In a ball screw nut, 3.175 mm steel balls leave the screw's track after 1.5 turns and must be led back to its start. This piece lifts them out, carries them over the screw and puts them back.

- Heights are above the screw's axis. Track: ball circle 15.5 mm, right-hand lead 12 mm, between a 15 mm screw and a 16 mm nut bore.
- Two upright holes, 4.6 mm in diameter, 24.7 mm apart, each 7.75 mm to one side of the axis. They end at 5.1 mm; a 3.7 mm passage goes on down to the track.
- Between the holes lies a floor at 12 mm, with a slot 4.8 mm wide and 3.8 mm deep leading inward from each hole. A clamp of 0.4 mm sheet, 9 mm long, is screwed to the floor over the middle of the piece and holds it down. Nothing, the clamp included, may stand above 17 mm.
- Balls pass at about 1 m/s, in grease.
- 20,000 a year.

The holes suit a 4.5 mm tube. A 0.4 mm wall leaves a 3.7 mm bore, so the balls run in single file and meet no step at the passage.

The bends are the tight spot. At a centreline radius of 6.75 mm I allow 8% flattening, which leaves 4.5 × 0.92 − 0.8 = 3.34 mm. Each tube is passed with a 3.3 mm gauge ball.

Each leg ends in a tongue that reaches down to 3.5 mm above the axis and lifts the balls from the groove. It is 2.8 mm wide at its root, tapered, and turned 16° toward the middle of the groove. Balls strike it constantly, so the tube is 420 stainless: bent soft, milled to leave the tongues, then hardened to 48 HRC and tumbled.

The straight run rests on the floor and tops out at 16.5 mm. It is 11.2 mm long, enough for the clamp, whose top then lies at 16.9 mm.

CAD program (CadQuery, mm):

```python
"""Return tube. A U in the XZ plane; z = 0 is the height of the screw's axis. Each leg ends in a tongue that lifts the balls out of the groove."""

import math
import cadquery as cq

AXIS_Z = 24
LEAD = 12  # right hand, one start; an ISO 3408-2 lead
NUT_TURNS = 1.5
BALL_CIRCLE = 15.5
WINDOW_Z = 36
TUBE_D, TUBE_WALL, TUBE_BEND = 4.5, 0.4, 6.75  # bends that flatten by 8% still leave 3.34 for the ball
LEG_X, LEG_Y = BALL_CIRCLE / 2, NUT_TURNS * LEAD / 2 + 0.6  # the balls climb on along the helix before they meet the upright legs
TUBE_SPAN, TUBE_ANGLE = 2 * math.hypot(LEG_X, LEG_Y), -math.degrees(math.atan2(LEG_Y, LEG_X))
TUBE_RISE = WINDOW_Z + TUBE_D / 2 - AXIS_Z
LEG_END, TONGUE_END = 5.2, 3.5  # above the screw's axis
TONGUE_ROOT, TONGUE_TAPER, TONGUE_AIM = 2.8, 30, 16  # a curved, tapered tongue, turned toward the middle of the screw's groove


def both_sides(half):
    return [*half, *[(-x, z) for x, z in reversed(half)]]


def tongue_waste():
    """What is cut off the end of a leg on the Z axis; the tongue stays on the -x side."""
    length = LEG_END - TONGUE_END
    tip = TONGUE_ROOT / 2 - length * math.tan(math.radians(TONGUE_TAPER))
    tongue = (
        cq.Workplane("YZ")
        .polyline(both_sides([(tip, TONGUE_END), (TONGUE_ROOT / 2, LEG_END)]))
        .close()
        .extrude(-TUBE_D)
    )
    return cq.Workplane("XY", origin=(0, 0, TONGUE_END)).circle(TUBE_D).extrude(length).cut(tongue)


half = TUBE_SPAN / 2
waste = tongue_waste().rotate((0, 0, 0), (0, 0, 1), TONGUE_AIM - TUBE_ANGLE).translate((half, 0, 0))
path = (
    cq.Workplane("XZ")
    .moveTo(half, TONGUE_END)
    .lineTo(half, TUBE_RISE - TUBE_BEND)
    .tangentArcPoint((half - TUBE_BEND, TUBE_RISE), relative=False)
    .lineTo(-half + TUBE_BEND, TUBE_RISE)
    .tangentArcPoint((-half, TUBE_RISE - TUBE_BEND), relative=False)
    .lineTo(-half, TONGUE_END)
)
tube = (
    cq.Workplane("XY", origin=(half, 0, TONGUE_END))
    .circle(TUBE_D / 2)
    .circle(TUBE_D / 2 - TUBE_WALL)
    .sweep(path)
    .cut(waste)
    .cut(waste.rotate((0, 0, 0), (0, 0, 1), 180))
)

result = tube
```
